Fill two bays in the rear box of an underwater robot with buoyancy, at least 0.35 litre in all. Each bay is 100 mm long across the robot, and its section is the same all along.

In section, with y aft from the robot's middle and z up from the cleaned hull, the bay's floor runs through (197, 293), (169, 280.5), (160, 289) and (130, 289). Upright walls stand at y = 197 and y = 130. The lid's underside is level at z = 328.5, then slopes down through (159.6, 326.7) and (132.5, 309.7).

Two things intrude at the outer end of each bay. A round boss, 9 mm across, juts 9 mm in from the end wall at (139, 297). A screw block hangs under the lid from y = 174 to 182, down to z = 320, and is there before the filling goes in. The space floods with sea water. 50 robots a year.

The section never changes, so the filling is cut from 25 mm sheet of closed-cell foam: four slices fill a 100 mm bay, eight a robot. One outline serves them all, which means 400 equal pieces a year and no wrong place for any of them.

The lower edge follows the bay's floor, where each slice is glued. The top stays at z = 327 and slopes with the lid, so the lid closes without pressing on foam.

A 10 mm hole clears the boss. A notch in the top, from y = 172 to 184 and down to z = 319, clears the screw block by 2 mm at each side and 1 mm below. The outermost slice can therefore be lowered beside the block and slid outward under it.

The section is about 2,110 mm² after the hole, so eight slices displace 0.42 litre.

The model, in OpenSCAD:

```openscad
// Rear float. x is the robot's y, y its z; z runs through the slice's thickness, across the robot.

$fn = 96;

eps = 0.01;

foam_t = 25;
foam_hole = 10;
rear_float = [
    [197, 293], [169, 280.5], [160, 289], [130, 289], [130, 306],
    [160, 325], [167, 327], [172, 327], [172, 319], [184, 319],
    [184, 327], [190, 327], [197, 325]
];
end_screws = [[-122, 292], [139, 297]];

end = 1;
corners = rear_float;

// Round holes of diameter d that reach down from the height z.
module holes(z, points, d, depth) {
    for (p = points)
        translate([p[0], p[1], z - depth - eps])
            cylinder(d = d, h = depth + 2 * eps);
}

difference() {
    linear_extrude(foam_t) polygon(corners);
    holes(foam_t, [end_screws[end]], foam_hole, foam_t);
}
```
